This conductor takes 200 A from a cable lug on top of a rectifier module down to a copper island inside. Heights are from the island, distances inward from the centre of a slit, 17 x 2 mm, in the module's top. The slit's upper inward edge is rounded to a 1.5 mm radius, for the part to be folded over. The part enters this slit from below when the housing is lowered, and afterwards covers an M6 nut centred 10.7 mm inward, with the housing's top at 28.8 mm. The island is 15 mm wide; solder may reach from 0.5 mm outward to 7 mm inward. Soft gel fills the space up to 9.8 mm, then hard resin up to 17.3 mm. The M6 screw is tightened to 5 N m, a rib stands 21 mm inward, and cables tug at the lug. Temperatures run from -40 to 110 °C; 100,000 are needed yearly.

The part is copper strip, 1.5 mm thick and nickel plated against tarnish. Its foot and bow are 13.5 mm wide: 200/20 = 10 A/mm², acceptable on so short a path.

Above the foot the strip swings 6 mm inward and back. This bow lies wholly in the gel and flexes, so heat does not work the solder. The stem then widens to 16 mm, and a notch of 1 mm radius in each edge, at 13.5 mm height, sits midway in the resin. There the resin takes the cable's tug.

A progressive die forms all but the last bend, so the tab passes the slit straight. It is then folded over the nut with a 1.5 mm inner radius. The tab ends 18.2 mm inward, short of the rib, and has a 6.6 mm hole for the screw.

The part in build123d (millimetres):

```python
"""AC terminal, with Z up from the island and Y inward from the stem's middle, which is 0.2 inward of the slit's centre.

TOP, FLOOR and TAB_Z are heights above the module's underside; SCREW_Y and STEM_Y are distances from the module's middle.
"""

from math import radians
from build123d import *

TOP = 33
ANVIL_R = 1.5  # the anvil is the slit's rounded edge, over which the tab is folded
PLATE_T = 3
FOIL_T = 0.3
CERAMIC_T = 0.63
FLOOR = PLATE_T + 2 * FOIL_T + CERAMIC_T
SOLDER_T = 0.1  # not drawn; the blank is shorter by two layers, one under the island's substrate and one under the foot
SCREW_Y = 11.5
STEM_Y = 22
STRIP_T, TAB_HOLE = 1.5, 6.6  # for cable lugs M6, up to 5 thick and 10 from hole to nose
BEND_R, FOLD_INNER_R = 1.2, ANVIL_R  # soft copper; the fold is wider, as it is made after plating
TAB_GAP = 0.05  # stem and tab spring back from the anvil by this
AC_TAB = dict(stem_w=16, tab_w=16, tab_end=18, corner=0.8)
BOW_W, BOW_REACH, BOW_H, TOE = 13.5, 6, 6.3, 0.25  # the foot, and the bow that spares its solder
SHOULDER_H, KEY_H, KEY_R = 10, 13.5, 1  # the stem widens, then notches key it in the epoxy
FOLD_R = FOLD_INNER_R + STRIP_T / 2
TAB_Z = TOP + TAB_GAP
FOLD_H = TAB_Z - FOLD_INNER_R - FLOOR
K_FACTOR = 0.38  # where the neutral layer of a bend lies
STRAIGHT_H = FOLD_H - 2 * SOLDER_T + radians(90) * (FOLD_INNER_R + K_FACTOR * STRIP_T)  # where the tab begins before it is folded
TAB_HOLE_AT = STEM_Y - SCREW_Y - FOLD_R
BOW_PATH = [(-TOE, STRIP_T / 2), (BOW_REACH, STRIP_T / 2), (BOW_REACH, BOW_H), (0, BOW_H), (0, SHOULDER_H)]


def bent_strip(plane, path, width, thickness, radius):
    with BuildPart() as strip:
        with BuildSketch(plane):
            with BuildLine():
                FilletPolyline(*path, radius=radius + thickness / 2)
            trace(line_width=thickness)
        extrude(amount=width / 2, both=True)
    return strip.part


def terminal(stem_w, tab_w, tab_end, corner, folded=True):
    """Foot, bow, stem and tab; the tab passes the slit straight and is then folded over its nut."""
    bow = bent_strip(Plane.YZ, BOW_PATH, BOW_W, STRIP_T, BEND_R)
    stem_top = FOLD_H if folded else STRAIGHT_H
    tab_plane = Plane(origin=(0, FOLD_R, TAB_Z - FLOOR)) if folded else Plane.XZ.shift_origin((0, 0, stem_top)).offset(-STRIP_T / 2)
    tab_l, step, flare = tab_end - FOLD_R, (stem_w - BOW_W) / 2, (tab_w - stem_w) / 2
    with BuildPart() as part:
        add(bow)
        with BuildSketch(Plane.XZ):
            Polygon((0, SHOULDER_H), (BOW_W / 2, SHOULDER_H), (stem_w / 2, SHOULDER_H + step), (stem_w / 2, stem_top), (0, stem_top), align=None)
            with Locations((stem_w / 2, KEY_H)):
                Circle(KEY_R, mode=Mode.SUBTRACT)
            mirror(about=Plane.YZ)
        extrude(amount=STRIP_T / 2, both=True)
        if folded:
            revolve(part.faces().sort_by(Axis.Z)[-1], Axis((0, FOLD_R, FOLD_H), (-1, 0, 0)), 90)
        with BuildSketch(tab_plane) as tab:
            Rectangle(tab_w, tab_l, align=(Align.CENTER, Align.MIN))
            chamfer(tab.vertices().group_by(Axis.Y)[-1], corner)
            if flare:
                chamfer(tab.vertices().group_by(Axis.Y)[0], flare)
            with Locations((0, TAB_HOLE_AT)):
                Circle(TAB_HOLE / 2, mode=Mode.SUBTRACT)
        extrude(amount=STRIP_T)
    return part.part


folded = True

result = terminal(**AC_TAB, folded=folded)
```
